- Stationary half of an injection mould base. Holds the cavity insert.
- Datum: guide pattern centre, on the parting face.
- Cavity insert: 250 × 180 × 55 mm, R25 corners, at (−40, −10), M10 screws from the parting side, ±100, ±65 from its centre.
- Guide bushes: 48 × 109 mm, platen-side collars, at (186, 143), (−188, ±143) and (188, −143).
- Feed bush: 50 mm, at (−75, −57).
- Slide leaving towards +x: 20 mm pin at 18° through (129, 0); locking block 60 × 40 mm at (175, 0).
- Slide leaving towards −y, turned 28° to +x: 20 mm pin at 15° through (36, −141); same block at (58, −180).
- Clamp toes, both y sides: 18 mm thick, 20 mm long, on 25 to 35 mm ledges.
- Water: 6 bar, G1/4 at −x, 2.5 mm O-rings under the insert at (−140, 20), (−140, −40).
- Clamp force 1,600 kN.
- 100 a year, pockets varying by order.

Pockets that change with each order rule out a casting pattern, so the holder is milled from a forged block. P20 comes pre-hardened and needs no heat treatment after pocketing, which could shift the guide bores.

At 110 mm thick it takes the 109 mm bushes whole, with the platen backing their collars. That leaves 55 mm behind the cavity for water bores and screw threads.

Clamp slots 25 mm high and 22 mm deep leave a 26 mm ledge, so no separate clamping plate is needed. The rear slot stops at 300 mm long, because its floor lies only 1 mm beyond the line of the bush bores.

The oblique slide's locking block seat reaches about 20 mm past a 380 mm wide block. The front therefore projects 40 mm, but only as far as x = 143.

Each water riser ends in a 2 mm deep seat between two insert screws. Tightening them squeezes the 2.5 mm ring by 20%.

CAD program (build123d, mm):

```python
"""Fixed holder."""

from build123d import *

LENGTH, WIDTH, CORNER, EDGE = 450, 380, 25, 1.5
FIXED_T = 110
PROJECTION = 40
PROJECTION_END = 143
RELIEF_R = 25
END, SIDE = LENGTH / 2, WIDTH / 2
FRONT = -SIDE - PROJECTION
G_QUARTER = 13.16  # ISO 228 G1/4
PITCH = {6: 1, 8: 1.25, 10: 1.5, 12: 1.75, 16: 2, 20: 2.5, G_QUARTER: 1.337}
BREAK = 1


def four(x, y):
    return [(x, y), (-x, y), (-x, -y), (x, -y)]


GUIDE_X, GUIDE_Y = 188, 143
GUIDE_OFFSET = 2  # one pillar stands off the pattern, so the halves close one way only
GUIDES = [(GUIDE_X - GUIDE_OFFSET, GUIDE_Y), *four(GUIDE_X, GUIDE_Y)[1:]]
HEAD_H = 8
BUSH_D = 48
BUSH_RECESS = 56
SUNK = 0.1
SLOT_Z = 59
SLOT_H = 25
SLOT_DEPTH = 22
REAR_SLOT_L = 300  # ends short of the guide bushes
LIFT_TAP, FIXED_LIFTS, FIXED_LIFT_Z = (20, 34), (-181, 118), 36
REAR_LIFTS = (-100, 100)  # with the front ones they sling a holder level
STRAP_TAP = (8, 14)
STRAP_Y = 107
FIXED_STRAP_Z = 54
BRACKET_TAP = (12, 20)
FIXED_BRACKET = (56, 39)
FEED, FEED_D = (-75, -57), 50
INSERT_X = -40
INSERT_Y = -10
INSERT_L = 250
INSERT_W = 180
INSERT_R = 25
CAVITY_DEPTH = 55
INSERT_SCREWS = [(INSERT_X + x, INSERT_Y + y) for x, y in four(INSERT_L / 2 - INSERT_R, INSERT_W / 2 - INSERT_R)]
POCKET_TAP = (10, 16)
PORT_TAP, WATER_L, RISER_D, RISER_L = (G_QUARTER, 14), 93, 10, 16
RISERS = [(INSERT_SCREWS[1][0], INSERT_Y + y) for y in (-30, 30)]  # between two insert screws, which squeeze the rings
O_RING_SEAT = (17, 2)  # for an O-ring 12 x 2.5
FIXED_WATER_Z = CAVITY_DEPTH + RISER_L
SLIDE_W = 142
SEAT_R = 6
WEAR_TAP = (6, 10)
MOUTH = (67, -198, 45)
SKEW = 28
RAMP_L = 210
LOCK_W, STRAIGHT_LOCK_DEPTH, OBLIQUE_LOCK_DEPTH = 75, 25, 4
HEEL_W, HEEL_L, HEEL_DEPTH, HEEL_HOLES = 60, 40, 35, [(-18, 0), (18, 0)]  # locking block seats
KEEPER_X, KEEPER_L, KEEPER_W, KEEPER_DEPTH = 98, 40, 72, 15
KEEPER_HOLES = [(KEEPER_X, -26), (KEEPER_X, 26)]
ANGLE_PIN_D, ANGLE_PIN = 20, 18
OBLIQUE_PIN, OBLIQUE_PIN_AT, OBLIQUE_PIN_DEPTH, OBLIQUE_PIN_TAP = 15, 65, 40, (12, 20)
OBLIQUE = Pos(*MOUTH[:2]) * Rot(Z=SKEW)
HEELS = [Pos(175, 0, STRAIGHT_LOCK_DEPTH) * Rot(Z=90), OBLIQUE * Pos(0, 20, OBLIQUE_LOCK_DEPTH)]
OBLIQUE_PIN_SEAT = OBLIQUE * Pos(0, OBLIQUE_PIN_AT) * Rot(X=180 - OBLIQUE_PIN)
ROOM = 1  # margin for picking the edges of the straight slide's mouth
RIGHT_AND_BACK = [(END - CORNER, -SIDE), (END, CORNER - SIDE), (END, SIDE - CORNER), (END - CORNER, SIDE),
                  (CORNER - END, SIDE), (-END, SIDE - CORNER)]
FIXED_PLAN = [*RIGHT_AND_BACK, (-END, FRONT + CORNER), (CORNER - END, FRONT), (PROJECTION_END, FRONT),
              (PROJECTION_END, -SIDE, RELIEF_R)]
UP = (Align.CENTER, Align.CENTER, Align.MIN)
DOWN = (Align.CENTER, Align.CENTER, Align.MAX)


def above(points, z):
    return Locations(*[Pos(x, y, z) for x, y in points])


def below(points, z=0):
    return Locations(*[Pos(x, y, z) * Rot(X=180) for x, y in points])


def on_ends(xs, y, z):
    return Locations(*[Pos(x, side * y, z) * Rot(Y=90 if x > 0 else -90) for x in xs for side in (-1, 1)])


def on_side(xs, y, z):
    return Locations(*[Pos(x, y, z) * Rot(X=90 if y < 0 else -90) for x in xs])


def core_d(size):
    return round(size - PITCH[size], 1)


def mouth_d(size):
    return 14 if size == G_QUARTER else round(1.2 * size, 1)


def tapped(size, depth=None, run_out=3):
    """A countersunk thread at the current places: through, or blind and drilled run_out pitches deeper."""
    CounterSinkHole(size / 2, mouth_d(size) / 2, depth, 90)
    if depth:
        sunk(core_d(size), depth + run_out * PITCH[size])


def sunk(d, depth):
    Cylinder(d / 2, depth, align=DOWN, mode=Mode.SUBTRACT)


def water_ways(z, risers):
    with Locations(*[Pos(-END, y, z) * Rot(Y=-90) for _, y in RISERS]):
        tapped(*PORT_TAP)
        sunk(core_d(G_QUARTER), WATER_L)
    with risers:
        sunk(RISER_D, RISER_L)
        sunk(*O_RING_SEAT)


def rims(part, *levels):
    return [edge for level in levels for edge in part.edges().group_by(Axis.Z)[level]]


def slide_mouth(part):
    right_face = part.faces().sort_by(Axis.X)[-1]
    return [edge for edge in right_face.edges() if all(abs(end.Y) < SLIDE_W / 2 + ROOM for end in edge.vertices())]


def plate(plan, thickness, edge=EDGE):
    with BuildPart() as part:
        with BuildSketch() as outline:
            Polygon(*[corner[:2] for corner in plan], align=None)
            for x, y, radius in (corner for corner in plan if len(corner) == 3):
                fillet(outline.vertices().sort_by_distance((x, y, 0))[0], radius)
        extrude(amount=thickness)
        chamfer(rims(part, 0, -1), edge)
    return part.part


with BuildPart() as part:
    add(plate(FIXED_PLAN, FIXED_T))
    # Back: guide bush seats, feed bush bore, and the pocket for the angle pin's keeper
    with above(GUIDES, FIXED_T):
        sunk(BUSH_D, FIXED_T)
        sunk(BUSH_RECESS, HEAD_H + SUNK)
    with above([FEED], FIXED_T):
        sunk(FEED_D, FIXED_T)
    with BuildSketch(Pos(KEEPER_X, 0, FIXED_T)):
        RectangleRounded(KEEPER_L, KEEPER_W, SEAT_R)
    extrude(amount=-KEEPER_DEPTH, mode=Mode.SUBTRACT)
    chamfer(part.faces().sort_by(Axis.Z)[-1].inner_wires().edges(), BREAK)
    with above(KEEPER_HOLES, FIXED_T - KEEPER_DEPTH):
        tapped(*WEAR_TAP)
    with Locations(Pos(KEEPER_X, 0, FIXED_T - KEEPER_DEPTH) * Rot(Y=-ANGLE_PIN)):
        Hole(ANGLE_PIN_D / 2)
    # Clamp slots
    with Locations((0, FRONT, SLOT_Z)):
        Box(LENGTH, 2 * SLOT_DEPTH, SLOT_H, align=UP, mode=Mode.SUBTRACT)
    with BuildSketch(Plane.XZ.offset(-SIDE)), Locations((0, SLOT_Z + SLOT_H / 2)):
        SlotOverall(REAR_SLOT_L, SLOT_H)
    extrude(amount=SLOT_DEPTH, mode=Mode.SUBTRACT)
    # Parting side: a channel over each slide
    with BuildSketch(Pos(INSERT_X, INSERT_Y)):
        RectangleRounded(INSERT_L, INSERT_W, INSERT_R)
    extrude(amount=CAVITY_DEPTH, mode=Mode.SUBTRACT)
    with Locations((END, 0)):
        Box(LENGTH, LOCK_W, STRAIGHT_LOCK_DEPTH, align=UP, mode=Mode.SUBTRACT)
    chamfer(slide_mouth(part), BREAK)
    with Locations(OBLIQUE):
        Box(LOCK_W, 2 * RAMP_L, OBLIQUE_LOCK_DEPTH, align=UP, mode=Mode.SUBTRACT)
    with BuildSketch(*HEELS):
        RectangleRounded(HEEL_W, HEEL_L, SEAT_R)
    extrude(amount=HEEL_DEPTH, mode=Mode.SUBTRACT)
    with Locations(*HEELS), below(HEEL_HOLES, HEEL_DEPTH):
        tapped(*POCKET_TAP)
    # The oblique slide's angle pin and the cavity insert's corners are screwed in from the parting side
    with Locations(OBLIQUE_PIN_SEAT):
        sunk(ANGLE_PIN_D, OBLIQUE_PIN_DEPTH)
        with Locations((0, 0, -OBLIQUE_PIN_DEPTH)):
            tapped(*OBLIQUE_PIN_TAP)
    with below(INSERT_SCREWS, CAVITY_DEPTH):
        tapped(*POCKET_TAP)
    # Sides: threads for lifting, for straps and for a guard over the straight slide
    for xs, y in (FIXED_LIFTS, FRONT), (REAR_LIFTS, SIDE):
        with on_side(xs, y, FIXED_LIFT_Z):
            tapped(*LIFT_TAP)
    with on_ends([-END, END], STRAP_Y, FIXED_STRAP_Z):
        tapped(*STRAP_TAP)
    with on_ends([END], *FIXED_BRACKET):
        tapped(*BRACKET_TAP)
    water_ways(FIXED_WATER_Z, below(RISERS, CAVITY_DEPTH))

result = part.part
```
